One spur gear is needed between a gearmotor and a track sprocket; 100 a year. The motor's pinion has 12 teeth of module 1.25, 20 degrees, shifted by +0.2, and is 4.5 mm wide. The shafts are 20 mm apart. Torque on this gear reaches 1.15 N m at about 32 rpm, dry and unsealed.

The gear sits on a 5 mm shaft with a flat 1.7 mm from its centre. Call the pinion's inboard face zero. The sprocket ends 3.1 mm inboard of that, and the gear must reach it. It must also stop the track from wandering outboard: the links' backs come as close as 7.9 mm to the axis. The track's 1.5 mm hinge pins circle the shaft at 11.5 mm radius and stick out to 1.4 mm inboard of zero. Don't touch them.

A 20 mm centre distance with module 1.25 leaves 20 teeth, shifted by −0.2 to match the pinion. The tooth force is 1150 / 12.5 = 92 N. On a 4 mm face, with a form factor of about 0.3, that is 92 / (4 × 1.25 × 0.3) = 61 MPa at the root. That is too much for printed nylon and easy for aluminium 7075-T6. The blank is turned, the bore broached and the teeth hobbed; hard anodising protects the dry flanks. The bore is plugged meanwhile: a 0.05 mm coat grows about 0.025 mm on each face, which would use up the bore's 0.04 mm of play on the shaft.

Behind the teeth a hub 3.1 mm long reaches the sprocket and doubles as the track's outboard flange. At 19 mm across it overlaps the links' backs by up to 1.6 mm, yet stays 1.3 mm inside the pins. Its edge has a 0.8 mm chamfer that leads a wandering link back.

The bore runs through hub and teeth, 7.1 mm in all. Its flat carries the torque and has its full width over 6.1 mm, as the lead-in at the hub's end cuts into the first 1 mm.

CAD program (build123d, mm):

```python
"""Drive gear."""

import math
from build123d import *

link_width = 12
track_y = 35
link_gap = 0.3
side_lead = 0.8
gear_module = 1.25
gear_teeth = 20
pinion_shift = 0.2
backlash = 0.15
gear_y = 44.4
gear_width = 4
gear_hub_d = 19  # the gear's hub is the sprocket's outboard flange, inside the circle of the link pins
broached = 0.04
shaft_d = 5
shaft_flat = 1.7
track_y1 = track_y + link_width / 2
rail_y1 = track_y1 + link_gap
gear_hub_length = gear_y - rail_y1
HIGH = (Align.CENTER, Align.CENTER, Align.MAX)


def polar(r, angle, centre=(0, 0)):
    return (centre[0] + r * math.cos(math.radians(angle)), centre[1] + r * math.sin(math.radians(angle)))


def d_section(d, flat):
    """A round with one flat on +x."""
    with BuildSketch(mode=Mode.PRIVATE) as section:
        Circle(d / 2)
        with Locations((flat + d / 2, 0)):
            Rectangle(d, d, mode=Mode.SUBTRACT)
    return section.sketch


def lead_in(place, d, edge=0.3):
    """Chamfers the mouth of a bore that runs along the place's z axis, in the piece that is being built."""
    add(place * Solid.make_cone(d / 2 + edge, d / 2 - 0.7, edge + 0.7), mode=Mode.SUBTRACT)


def d_bore(d, flat, z0, z1):
    """Cuts a bore with a flat and a lead-in at z0 in the piece that is being built."""
    extrude(Plane.XY.offset(z0) * d_section(d, flat), amount=z1 - z0, mode=Mode.SUBTRACT)
    lead_in(Pos(0, 0, z0), d)


def gear_section(teeth, shift):
    """Involute spur teeth, 20 degrees, the first on +x."""
    pressure, pitch_r = math.radians(20), gear_module * teeth / 2
    base, root, tip = pitch_r * math.cos(pressure), pitch_r - (1.25 - shift) * gear_module, pitch_r + (1 + shift) * gear_module
    involute = lambda a: math.tan(a) - a
    thick = gear_module * (math.pi / 2 + 2 * shift * math.tan(pressure)) - backlash
    half = lambda r: math.degrees(thick / 2 / pitch_r + involute(pressure) - involute(math.acos(min(base / r, 1))))
    radii = [base + (tip - base) * f for f in (0, 0.15, 0.4, 0.7, 1)]
    with BuildSketch(mode=Mode.PRIVATE) as section:
        with BuildLine():
            for k in range(teeth):
                middle = 360 * k / teeth
                for way in (-1, 1):
                    Line(polar(root, middle + way * half(base)), polar(base, middle + way * half(base)))
                    Spline(*[polar(r, middle + way * half(r)) for r in radii])
                CenterArc((0, 0), tip, middle - half(tip), 2 * half(tip))
                CenterArc((0, 0), root, middle + half(base), 360 / teeth - 2 * half(base))
        make_face()
    return section.sketch


teeth = gear_section(gear_teeth, -pinion_shift)
with BuildPart() as gear:
    extrude(teeth, amount=gear_width)
    Cylinder(gear_hub_d / 2, gear_hub_length, align=HIGH)
    chamfer(gear.edges().sort_by(Axis.Z)[0], side_lead)
    d_bore(shaft_d + broached, shaft_flat + broached / 2, -gear_hub_length, gear_width)

result = gear.part
```
